This hub carries the bristles of a side brush that sweeps dust from skirting boards towards the nozzle of a robot vacuum cleaner. With the floor as zero, a shaft comes down from above: its shoulder is at 13.7 mm, and below that a 5 mm square ends at 9.9, with a hole for a 2.2 mm screw in its tip. The hub turns in a recess of 13 mm radius at its ceiling, 15.3 up, with a felt washer down to 13.8; it must stay at least 5 above the floor, while its bristles, in bundles 3 mm thick with a 3.5 mm wide anchor, reach the floor and sweep a radius of 72. Torque peaks at 0.04 N m, the owner replaces worn brushes with a screwdriver, and two per machine make 120,000 a year.

Bristles that start well above the floor must point down as well as out. Six bundles leave the rim at 15 degrees below level, in 3 mm holes. The anchors are wider than the holes and bite into the walls.

Sloped holes all round would need six slides in the mould. It is cheaper to mould a plain ABS hub and drill them in a jig. The rim is about 3.4 mm thick to give the anchors depth, and a groove behind it keeps the rest of the hub from becoming a solid lump.

The hub is 22 mm across and reaches from 6 to 13.7 mm above the floor. Its top seats on the shaft's shoulder. A square socket, 5.15 mm at its bottom, takes the torque: 40 N mm on four flats at an arm of about 1.7 mm is 6 N each. The screw only holds the hub up. Its head sits in a recess from below, under a 1.4 mm floor, clear of the carpet and within the owner's reach.

The part in build123d (millimetres):

```python
"""Brush hub."""

import math
from collections import namedtuple
from functools import cache
from build123d import *

THIN = 1.6
DRAFT = 1
FINE_DRAFT = 0.6
TUFTS = 6
HUB_R = 11
HUB_Z = (6, 13.7)
TUFT_D = 3
TUFT_ROOT = (7, 10.4)
TUFT_SLOPE = 15
BRUSH_SQUARE = 5
BRUSH_TIP_Z = 9.7
Screw = namedtuple("Screw", "d head pilot hole boss")
SMALL = Screw(2.2, 4.2, 1.75, 2.6, 5)
CUT = Mode.SUBTRACT
UP = (Align.CENTER, Align.CENTER, Align.MIN)


def lean(height, draft=DRAFT):
    return abs(height) * math.tan(math.radians(draft))


def peg(d, root, tip, draft=DRAFT, mode=Mode.ADD):
    """A round boss or cored hole, d across at its tip and wider by the draft at its root."""
    with Locations(Pos(0, 0, root) * Rot(0 if tip > root else 180, 0, 0)):
        if draft:
            Cone(d / 2 + lean(tip - root, draft), d / 2, abs(tip - root), align=UP, mode=mode)
        else:
            Cylinder(d / 2, abs(tip - root), align=UP, mode=mode)


def bore(d, z0, z1):
    peg(d, z0, z1, 0, CUT)


def tapered(sketch, root, tip, draft=DRAFT):
    """A sketch at the height root, drawn out to tip and narrowing by the draft."""
    solid = Solid.extrude(sketch.face(), (0, 0, abs(tip - root)))
    if draft:
        solid = solid.draft(solid.faces().sort_by(Axis.Z)[1:-1], Plane.XY, draft)
    return Pos(0, 0, root) * (solid if tip > root else solid.mirror(Plane.XY))


def oblong(w, l, r, grow=0):
    with BuildSketch() as plan:
        if r:
            RectangleRounded(w + 2 * grow, l + 2 * grow, r + grow)
        else:
            Rectangle(w + 2 * grow, l + 2 * grow)
    return plan.sketch


def pad(w, l, r, root, tip, draft=DRAFT, mode=Mode.ADD):
    """A block, rib or pocket, w by l with corners r at its tip and wider by the draft at its root."""
    add(tapered(oblong(w, l, r, lean(tip - root, draft)), root, tip, draft), mode=mode)


def spun(*points):
    """A solid of revolution about z through (radius, height) points; a third size rounds that corner."""
    with BuildPart() as body:
        with BuildSketch(Plane.YZ) as section:
            Polygon(*[point[:2] for point in points], align=None)
            for r, z, corner in (point for point in points if len(point) > 2):
                fillet(section.vertices().sort_by_distance((r, z))[0], corner)
        revolve(axis=Axis.Z)
    return body.part


TUFT_PLANE = Plane(origin=(TUFT_ROOT[0], 0, TUFT_ROOT[1]), x_dir=(0, 1, 0), z_dir=(math.cos(math.radians(TUFT_SLOPE)), 0, -math.sin(math.radians(TUFT_SLOPE))))


@cache
def make_brush_hub(drilled=True):
    low, top = HUB_Z
    with BuildPart() as hub:
        add(spun((0, low), (HUB_R - 1.2, low), (HUB_R - 0.2, low + 1), (HUB_R, top), (HUB_R - 3.4, top), (HUB_R - 3.6, low + THIN),
                 (4.9, low + THIN), (4.7, top), (0, top)))
        pad(BRUSH_SQUARE + 0.15, BRUSH_SQUARE + 0.15, 0.6, top + 1, BRUSH_TIP_Z, FINE_DRAFT, CUT)
        peg(SMALL.head + 0.8, low - 1, BRUSH_TIP_Z - 1.4, mode=CUT)
        bore(SMALL.hole, low, top)
        if drilled:
            with PolarLocations(0, TUFTS), Locations(TUFT_PLANE.location):
                bore(TUFT_D, -0.5, 6)
    return hub.part


result = make_brush_hub()
```
